- Supports one end of the axle on which a camera tilts, inside a dry hull.
- Thirty a year, one per vehicle.
- Datum: tilt axis, with distances along it from the camera's middle.
- Axle: 6 mm, turning 45° each way, slowly and by remote control.
- It runs in a bought flanged plain bush: 8 mm outside, 7 mm long in its seat, with a flange 12 mm across and 0.9 mm thick on the camera's side.
- Along the axis: the camera's hub ends at 35 mm, and a coupling on the axle begins at 57 mm.
- Mounting: a flat plate 22 mm behind the axis, with two M3 screws through it, 46 mm along the axis and 7 mm above and below it.
- End stops: two 3 mm pins on the camera's cheek, parallel to the axis, 19.5 mm above and below it when the camera is level, and reaching to 40 mm along it. They strike the block's flat top and underside just past 45°.
- Load: half of a 0.5 kg camera, 2.5 N, plus handling knocks; at a stop, 43 N from the pin at the drive's peak of 0.6 N m.

Hub and coupling leave 22 mm along the axis. The block takes 20 of it, from 36 to 56 mm, so the hub clears the bush's flange by 0.1 mm and the coupling clears the block by 1 mm.

Strength matters little: the camera's 2.5 N is nothing, and at a stop the drive's 0.6 N m, over the 19 mm from the block's edge to the far screw, pulls that screw with some 32 N, where M3 threads in acetal hold hundreds. True position matters more. Acetal mills cleanly, holds a reamed bore and takes M3 threads well enough for this load. It is cut from plate, and the bore and the back face that set the axle's height are part of the same piece.

The bore is 8 mm right through. The bush is pressed into the camera's end, and beyond it the axle has 1 mm of air all round, so only the bush rubs.

The front is a half round of 12 mm radius about the axis, which leaves 8 mm of wall. The sides run straight back to the plate, 24 mm high, and two M3 holes with 8 mm of thread take the screws from behind. The height also sets the end stops: a pin of 1.5 mm radius, 19.5 mm from the axis, meets a side 12 mm from it at arccos(13.5 / 19.5) = 46°, 1° past the camera's range.

The part in build123d (millimetres):

```python
"""Tilt block. Drawn lying: x aft, y up, z to port along the tilt axis, from the block's camera end, which lies 36 mm from the camera's middle."""

import functools
from math import radians, tan
from build123d import *

SIDES = (1, -1)  # above and below the axis
PITCH = {2.5: 0.45, 3: 0.5, 4: 0.7, 5: 0.8, 6: 1, 8: 1.25}  # ISO coarse threads
BLOCK_W = 20
BLOCK_R = 12
BRACKET_SCREW_Z = 7
PLATE_Y = 22


def facing(at, way):
    """A place whose z points along way."""
    return Plane(at, z_dir=way).location


def outline(points, plane=Plane.XY):
    """A closed sketch through (u, v) corners; a third number rounds that corner, or chamfers it if negative."""
    with BuildSketch() as sketch:
        Polygon(*[p[:2] for p in points], align=None)
        for u, v, size in (p for p in points if len(p) > 2):
            corner = sketch.vertices().sort_by_distance((u, v, 0))[0]
            fillet(corner, size) if size > 0 else chamfer(corner, -size)
    face = sketch.face()
    return plane * (face if face.normal_at().Z > 0 else -face)


def section(*points):
    """Half a section in (radius, z), to be revolved about z."""
    return outline(points, Plane.XZ)


def drilled_depth(size, depth, pitch=None):
    return depth + 3 * (pitch or PITCH[size])


@functools.cache
def tapped(size, depth, pitch=None):
    """A blind tapped hole under z = 0, with the drill's run-out and point."""
    core, end = (size - (pitch or PITCH[size])) / 2, drilled_depth(size, depth, pitch)
    with BuildPart() as hole:
        revolve(section((0, 0), (size / 2, 0), (size / 2, -depth), (core, -depth), (core, -end), (0, -end - core / tan(radians(59)))), axis=Axis.Z)
    return hole.part


with BuildPart() as block:
    with BuildSketch():
        Circle(BLOCK_R)
        Rectangle(PLATE_Y, 2 * BLOCK_R, align=(Align.MIN, Align.CENTER))
        Circle(4, mode=Mode.SUBTRACT)
    extrude(amount=BLOCK_W)
    with Locations(*[facing((PLATE_Y, s * BRACKET_SCREW_Z, BLOCK_W / 2), (1, 0, 0)) for s in SIDES]):
        add(tapped(3, 8), mode=Mode.SUBTRACT)

result = block.part
```
